2,400 return springs a year are needed for the check valves of an acid pump. The liquid flows through the middle of the spring.

- Pocket in the valve's poppet: 21.5 mm diameter, with a flat floor round a 16 mm hole.
- Opposite seat: flat, round a hole of up to 18 mm.
- Length between these seats: 36 mm with the valve shut, 31 mm fully open.
- Force when shut: enough to close a level poppet weighing 0.14 N, yet the valve must open below 10 kPa on its 18 mm seat, which is 2.5 N.
- The push must be square, so that the poppet doesn't tilt.
- Up to 120 movements a minute in strong acids, peroxide and ammonia at up to 100 °C. No metal may be wetted, coated or not.

With metal barred, the spring is PTFE. Winding a strand of it would give poor ends, so it is cut from a turned sleeve, 21 mm outside and 16 mm inside.

Three slots run round together for two turns each. They leave three strands 1.6 mm thick, evenly spaced, which push squarely where a single strand would push to one side. The sleeve stays closed for 1.6 mm at each end and forms flat rings; on an 18 mm hole the ring still bears on 1.5 mm all round.

The free length is 40.8 mm, so the spring is pressed by 4.8 mm when shut and 9.8 mm when open. The 4 mm slots are far from closing. I estimate 0.6 N shut, four times the poppet's weight and well under the 2.5 N limit. PTFE takes a set, so this force must be tested after hot running.

CAD program (CadQuery, mm):

```python
"""Valve spring. Three thin PTFE strands between two closed, flat end rings, which push the poppet squarely; at its free length."""

import cadquery as cq

PASSAGE_D = 16
SPRING_D, STRAND_T, SPRING_GAP, SPRING_STARTS, SPRING_TURNS = 21, 1.6, 4, 3, 2
SPRING_LEAD = SPRING_STARTS * (STRAND_T + SPRING_GAP)
SPRING_L = SPRING_TURNS * SPRING_LEAD + SPRING_GAP + 2 * STRAND_T

helix = cq.Wire.makeHelix(SPRING_LEAD, SPRING_TURNS * SPRING_LEAD, SPRING_D / 2)
gap = (
    cq.Workplane("XZ")
    .moveTo(PASSAGE_D / 2 - 0.5, 0)
    .rect((SPRING_D - PASSAGE_D) / 2 + 1, SPRING_GAP, centered=False)
    .sweep(helix, isFrenet=True)
    .translate((0, 0, STRAND_T))
)

spring = cq.Workplane("XY").circle(SPRING_D / 2).circle(PASSAGE_D / 2).extrude(SPRING_L)
for start in range(SPRING_STARTS):
    spring = spring.cut(gap.rotate((0, 0, 0), (0, 0, 1), start * 360 / SPRING_STARTS), clean=False)

result = spring
```
